Twelve cables go down through a hole in a stone base, and this part must hold each one still there, so that the loops above can flex without moving anything below. Each machine has one; 40 a year.

The hole is 40 mm across. From below it is bored out to 43 mm, up to a square shoulder, which is the datum. Six cables are 3 mm thick and arrive at 45, 75, 165, 195, 285 and 315 degrees round the hole. Six are 4 mm thick and arrive at 15, 105, 135, 225, 255 and 345 degrees. They must stay at least 3 mm from the stone.

All cables already carry plugs 12 mm across. The loops pull with a newton or so; harder tugs are taken elsewhere. It must come out again for a cable change.

The plugs are far bigger than the cables, so nothing can be threaded through a closed hole. Each hole therefore has a slit to the rim, and the cable is pulled in sideways.

The twelve holes stand 30 degrees apart on a 14 mm radius. That leaves at least 3.5 mm of rubber between neighbours and 4 mm from the thickest cable to the stone. Each hole is 0.3 mm smaller than its cable, enough to grip it.

The disc is 44 mm across for the 43 mm bore, so pressing it up to the shoulder takes about 3 mm off its circumference. The twelve 0.5 mm slits have 6 mm to give, so they partly close and keep the cables in. It needs no fastener and pulls out by hand.

At 6 mm thick it is flat, so holes, slits and rim come from NBR sheet in one laser cut. For 40 a year a mould would not pay.

The model, in build123d:

```python
"""Cable grommet. Each cable is pulled into its hole through a slit; then the disc is pushed up into the well, to its shoulder.
The origin is in the middle of the lower face; the upper face, at z = 6, meets the shoulder."""

from build123d import *

LOBES = (0, 120, 240)
READER_CABLE = 4
MOTOR_CABLE = 3
GROMMET_D, GROMMET_T, GROMMET_RING, GROMMET_SLIT, GROMMET_SQUEEZE = 44, 6, 14, 0.5, 0.3
MOTOR_HOLE_SPREAD, READER_HOLE_SPREAD = 45, -105  # degrees to each side of the three directions in LOBES; motor cables are the 3 mm ones, reader cables the 4 mm ones
SIDES = (-1, 1)
LEGS = [(lobe, side) for lobe in LOBES for side in SIDES]
MOTOR_HOLES, READER_HOLES = ([Rot(Z=lobe - LOBES[-1] + side * spread) * Pos(GROMMET_RING, 0) for lobe, side in LEGS] for spread in (MOTOR_HOLE_SPREAD, READER_HOLE_SPREAD))

with BuildPart() as grommet:
    with BuildSketch():
        Circle(GROMMET_D / 2)
        for holes, cable in ((MOTOR_HOLES, MOTOR_CABLE), (READER_HOLES, READER_CABLE)):
            with Locations(holes):
                Circle((cable - GROMMET_SQUEEZE) / 2, mode=Mode.SUBTRACT)
                Rectangle(GROMMET_D / 2, GROMMET_SLIT, align=(Align.MIN, Align.CENTER), mode=Mode.SUBTRACT)
    extrude(amount=GROMMET_T)

result = grommet.part
```
